- We need 300 rear walls a year for a mains-powered vacuum station, 312 wide and 295.5 high (mm).
- Positions: x from the centre line, to the right seen from the front; height from the lower edge.
- Tray: underside at height 1.5; M5 at x = ±60 and ±138, 14 inside the outer face.
- Lid: M5 at x = ±137. Side covers: M5 at heights 14 and 266. All 9 inside.
- Pump shelf: M5 at (−110.5, 188) and (19.5, 188); 200 N down, 150 N in or out.
- 80 mm fan blowing inward at (−45.5, 247), M4 screws 71.5 apart. Part of its air and of a second fan's must leave here.
- Mains inlet 27.4 × 47.4 at (95, 75) and heater outlet 31.9 × 23.9 at (−95, 75), M3 screws 40 apart.
- Grip 99.4 × 33.4 at (0, 135), M3 116 apart; lifted with 250 N.
- M14 exhaust fitting at (25, 55); M4 earth stud at (95, 135), on bare metal.
- No finger may enter.

Mains power, exhaust gas and cooling air pass through this wall, so the panel is mostly a pattern of openings. A laser cuts them all in one pass, with no press tool to pay for at 300 a year. The sheet is 1.5 mm DC01, powder coated. The earth stud and a circle of 12 mm round it on the inner face are masked, since paint there could cut off the protective earth.

Four folds of 24 mm stiffen it. Those at top and sides have holes for pressed-in M5 nuts, and the bottom one reaches under the tray, so lifting does not hang on screws alone.

Mains inlet and grip are screwed to pressed-in M3 nuts, in holes of 4.2 mm. The heater outlet's two holes are plain ones of 3.4 mm, for loose M3 nuts with toothed washers: their centres lie only 20 − 32.5/2 = 3.75 mm from the edge of its opening, and a pressed-in nut needs about 4.8 mm. A washer 6 mm across reaches 3 mm from the centre, so it still lies wholly on the sheet.

Air passes three fields of eight slots, each 60 × 5 mm: too narrow for a finger, with 3 mm of steel between. The two outlet fields lie 80 mm to the side of the intake, so that less warm air is drawn in again.

The grip's opening is 100 × 34 mm. The lift reaches the sheet through the grip's two screws, 125 N each. How far the sheet gives under grip and shelf is to be tested.

The part in CadQuery (millimetres):

```python
"""Rear panel: x as in the brief, y up from the panel's middle, z inward from its outer face.

Heights in the constants count from the ground, 15 below the panel's lower edge; FLANGE_Z and BASE_Z are the pump's own.
"""

import cadquery as cq

WIDTH = 312
BOTTOM = 15
TOP = 310.5
SHEET = 1.5
FOLD = 24
SCREW_IN, LID_SCREW_X, SIDE_SCREW_Z = 9, 137, (29, 281)
FOOT_X = 138
FOOT_IN = 14
TRAY_SCREW_X = 60
TURBO_X = -45.5
INLET_Z = 390
FAN_PITCH = 71.5
FAN_Z = 262
SLOT_W, SLOT_PITCH, VENT_L, VENTS_AT = 5, 8, 60, [(95, 198), (95, 262)]  # part of the air leaves at VENTS_AT
MAINS_AT, MAINS_CUT, MAINS_PITCH = (95, 90), (28, 48), 40  # IEC 60320 C14
HEATER_AT, HEATER_CUT = (-95, 90), (32.5, 24.5)  # IEC 60320 F outlet for a heating jacket
GRIP_AT, GRIP_CUT, GRIP_PITCH, EXHAUST_AT, BULKHEAD = (0, 150), (100, 34), 116, (25, 70), 14
EARTH_AT = (95, 150)
SHELF_PITCH = 130
SHELF_IN = 15
FLANGE_Z = 130
BASE_Z = -42
SHELF_Z = INLET_Z - FLANGE_Z + BASE_Z
CLEAR, CLINCH = {2.5: 2.9, 3: 3.4, 4: 4.5, 5: 5.5, 6: 6.6}, {3: (4.2, 6.3, 1.5), 4: (5.4, 7.9, 2), 5: (6.4, 8.7, 2)}


def grid(pitch, at=(0, 0)):
    return [(at[0] + i * pitch[0] / 2, at[1] + j * pitch[1] / 2) for i in (-1, 1) for j in (-1, 1)]


def holes(places, d):
    return cq.Workplane("XY").pushPoints(places).circle(d / 2).extrude(SHEET)


def channel(plane, width, fold, t, r):
    """Section of a bent sheet that lies inside its outer line."""
    x, bend = width / 2, r + t
    return (
        cq.Workplane(plane)
        .moveTo(-x, fold)
        .lineTo(-x, bend)
        .tangentArcPoint((-x + bend, 0), relative=False)
        .lineTo(x - bend, 0)
        .tangentArcPoint((x, bend), relative=False)
        .lineTo(x, fold)
        .lineTo(x - t, fold)
        .lineTo(x - t, bend)
        .tangentArcPoint((x - bend, t), relative=False)
        .lineTo(-x + bend, t)
        .tangentArcPoint((-x + t, bend), relative=False)
        .lineTo(-x + t, fold)
        .close()
    )


def vents(places, t):
    slots = [(x, y + (i - 3.5) * SLOT_PITCH) for x, y in places for i in range(8)]
    return cq.Workplane("XY").pushPoints(slots).slot2D(VENT_L, SLOT_W).extrude(t)


def pan(width, height, t):
    """A panel on z = 0 with all four edges folded up."""
    sides = channel("XZ", width, FOLD, t, t).extrude(height / 2 - 2 * t, both=True)
    ends = channel("YZ", height, FOLD, t, t).extrude(width / 2 - 2 * t, both=True)
    return sides.union(ends)


MIDDLE, HALF_H = (TOP + BOTTOM) / 2, (TOP - BOTTOM) / 2
LID_SCREWS = [(s * LID_SCREW_X, SCREW_IN) for s in (-1, 1)]
SIDE_SCREWS = [(z - MIDDLE, SCREW_IN) for z in SIDE_SCREW_Z]
FEET = [(s * FOOT_X, FOOT_IN) for s in (-1, 1)]
TRAY_SCREWS = [(s * TRAY_SCREW_X, FOOT_IN) for s in (-1, 1)]
FAN_AT = (TURBO_X, FAN_Z - MIDDLE)
MAINS, HEATER, GRIP, EXHAUST, EARTH, *VENTS = [
    (x, z - MIDDLE) for x, z in (MAINS_AT, HEATER_AT, GRIP_AT, EXHAUST_AT, EARTH_AT, *VENTS_AT)
]
FAN_SCREWS = grid((FAN_PITCH, FAN_PITCH), FAN_AT)
REAR_SCREWS = [
    (x + s * pitch / 2, y)
    for (x, y), pitch in ((MAINS, MAINS_PITCH), (GRIP, GRIP_PITCH))
    for s in (-1, 1)
]
HEATER_SCREWS = [(HEATER[0] + s * MAINS_PITCH / 2, HEATER[1]) for s in (-1, 1)]  # loose nuts: the opening is too near for pressed-in ones
SHELF_X = [s * SHELF_PITCH / 2 for s in (-1, 1)]


def end_panel():
    lid_holes = cq.Workplane("XZ").pushPoints(LID_SCREWS).circle(CLINCH[5][0] / 2).extrude(-HALF_H)
    side_holes = cq.Workplane("YZ").pushPoints(SIDE_SCREWS).circle(CLINCH[5][0] / 2).extrude(WIDTH / 2, both=True)
    foot_holes = cq.Workplane("XZ").pushPoints(FEET + TRAY_SCREWS).circle(CLEAR[5] / 2).extrude(HALF_H)
    return pan(WIDTH, TOP - BOTTOM, SHEET).cut(lid_holes).cut(side_holes).cut(foot_holes)


part = end_panel().cut(vents([FAN_AT, *VENTS], SHEET))
for (x, y), (w, h) in ((MAINS, MAINS_CUT), (HEATER, HEATER_CUT), (GRIP, GRIP_CUT)):
    cutout = cq.Workplane("XY").box(w, h, SHEET, centered=(True, True, False)).edges("|Z").fillet(1)
    part = part.cut(cutout.translate((x, y, 0)))

result = (
    part.cut(holes(FAN_SCREWS, CLEAR[4]))
    .cut(holes(REAR_SCREWS, CLINCH[3][0]))
    .cut(holes(HEATER_SCREWS, CLEAR[3]))
    .cut(holes([EXHAUST], BULKHEAD + 0.5))
    .cut(holes([EARTH], 4))
    .cut(holes([(TURBO_X + x, SHELF_Z - SHELF_IN - MIDDLE) for x in SHELF_X], CLEAR[5]))
)
```
